Carry one rotor of a quadcopter out from its body. Datum: motor axis, x outward along the arm, y across, in mm.

- Motor above: 18.8 mm pilot, 1.5 mm deep, and four M4 screws on a 30 mm circle at 45° to x.
- Leg below: 18.8 mm spigot, 3 mm high, on the same screws.
- Body: two flat plates, 8 mm apart, whose edge crosses the arm at x = -230. M3 screws at (-256.8, 2.8), (-247, -12) and (-241.2, -0.2).
- A further M3 screw at (-258.3, -15.4) holds the electronics and stays in place when the arm is changed.
- The body's centre is at (-279.5, -19.1), and its length runs at 55° to x. The mirrored arm's root lies just across the lengthwise centre line. A 20 mm payload strap runs crosswise through the centre, in a 22 mm gap between the front and rear roots.
- A side brace is bolted on with two M3 at (-69, -10.5) and (-80, -10.5).
- Three motor leads lie along the top.
- Loads: 45 N upward at the motor, or a 100 N sideways knock 154 mm below mid-thickness.
- Left and right corners are mirror images.
- 2,000 a year.

The plates fix the thickness at 8 mm, so the arm is a flat part routed from phenolic laminate. It is the same from above and below, and turning it over makes the mirrored corner.

The beam is 15 mm wide. At the plates' edge, 45 N gives 45 x 230 / 160 = 65 MPa. A knock along the arm gives 100 x 154 / 160 = 96 MPa, too much to trust to phenolic. At about 7 GPa, full thrust also lifts the motor 41 mm. Carbon-fibre laminate at 55 GPa would hold that to 5 mm and is needed for flight.

The motor end is a 44 mm disc with a 19 mm bore that centres pilot and spigot. It blends into the beam with 8 mm radii. A lug on one side takes the brace. At the root, a 3.4 mm slot opens inward round the electronics screw, so the arm draws straight out. A nose beyond the motor has one 4.5 mm hole.

CAD program (OpenSCAD, mm):

```openscad
// Arm.

$fn = 96;

MOTOR_X = 218;
MOTOR_Y = 176;
ARM_ANGLE = 35;
ARM_T = 8;
M3_CLEAR = 3.2;
M4_CLEAR = 4.5;
ARM_W = 15;
PAD_D = 44;
PAD_BORE = 19;
PAD_FILLET = 8;
GUARD_X = 39;
GUARD_HOLE_X = 28;
GUARD_HOLE_D = 4.5;
LUG_BOLTS = [[-69, -10.5], [-80, -10.5]];
LUG = [[-90, -ARM_W / 2, 4], [-84, -15.5, 4], [-65, -15.5, 4], [-61, -ARM_W / 2, 4]];
TUNNEL = 22;  // between the front and the rear roots, for a 20 mm payload strap
ROOT = [[0.1, 40, 2], [0.1, 17, 2], [21, TUNNEL / 2, 3], [28, 17, 4]];  // aircraft's x, y and radius
// open round the stack screw, so that an arm slides out under the boards
FORK_W = 3.4;
FORK_LONG = 8.5;
FORK_SHORT = 4.9;
ROOT_BOLTS = [[6, 31], [22.5, 24.5]];
MOTOR_PCD = 30;  // four M4, the usual pattern of 42 mm motors
STACK = 30.5;  // the standard 30.5 x 30.5 M3 board pattern
POST_X = 20.5;
ARM_POST = [POST_X, 37.5];
ARM_COS = cos(ARM_ANGLE);
ARM_SIN = sin(ARM_ANGLE);

function to_arm(x, y) = [
    (x - MOTOR_X) * ARM_COS + (y - MOTOR_Y) * ARM_SIN,
    (y - MOTOR_Y) * ARM_COS - (x - MOTOR_X) * ARM_SIN
];

function unit(v) = v / norm(v);

// The arc of radius r at corner c, between its neighbours a and b.
function corner_arc(a, c, b, r) =
    let (
        u = unit(a - c),
        v = unit(b - c),
        h = acos(u * v) / 2,
        centre = c + unit(u + v) * r / sin(h),
        start = c + u * r / tan(h) - centre,
        from = atan2(start[1], start[0]),
        sweep = sign(cross(v, u)) * (180 - 2 * h),
        steps = max(2, ceil($fn * abs(sweep) / 360))
    )
    [for (i = [0 : steps])
        let (t = from + sweep * i / steps)
        centre + r * [cos(t), sin(t)]];

// A polygon through x, y, each corner with its own radius.
module rounded(corners) {
    n = len(corners);
    xy = [for (c = corners) [c[0], c[1]]];
    polygon([for (i = [0 : n - 1])
        each corner_arc(xy[(i + n - 1) % n], xy[i], xy[(i + 1) % n], corners[i][2])]);
}

half = ARM_W / 2;
root = [for (p = ROOT) [each to_arm(p[0], p[1]), p[2]]];
screw = to_arm(STACK / 2, STACK / 2);
u = screw[0];
v = screw[1];
side = FORK_W / 2;
fork = [
    [u - FORK_LONG, v + side, 1],
    [u + side, v + side, 1.6],
    [u + side, v - side, 1.6],
    [u - FORK_SHORT, v - side, 0.5]
];

module beam() {
    rounded([
        [0, half, 1],
        [root[0][0] + 12, half, 10],
        root[0],
        root[1],
        each fork,
        root[2],
        root[3],
        [to_arm(ROOT[3][0], 34)[0], -half, 5],
        each LUG,
        [0, -half, 1]
    ]);
}

// Motor pad and guard mount, filleted into each other and into the beam.
module pad() {
    offset(r = -PAD_FILLET) offset(delta = PAD_FILLET) {
        circle(d = PAD_D);
        translate([-PAD_D, -half]) square([PAD_D, ARM_W]);
        rounded([[10, -16, 1], [GUARD_X, 0, 2], [10, 16, 1]]);
    }
}

module holes() {
    circle(d = PAD_BORE);
    for (sx = [-1, 1], sy = [-1, 1])
        translate([sx, sy] * MOTOR_PCD / 2 / sqrt(2)) circle(d = M4_CLEAR);
    translate([GUARD_HOLE_X, 0]) circle(d = GUARD_HOLE_D);
    for (p = LUG_BOLTS)
        translate(p) circle(d = M3_CLEAR);
    for (p = [each ROOT_BOLTS, ARM_POST])
        translate(to_arm(p[0], p[1])) circle(d = M3_CLEAR);
}

linear_extrude(height = ARM_T, center = true)
    difference() {
        union() {
            beam();
            pad();
        }
        holes();
    }
```
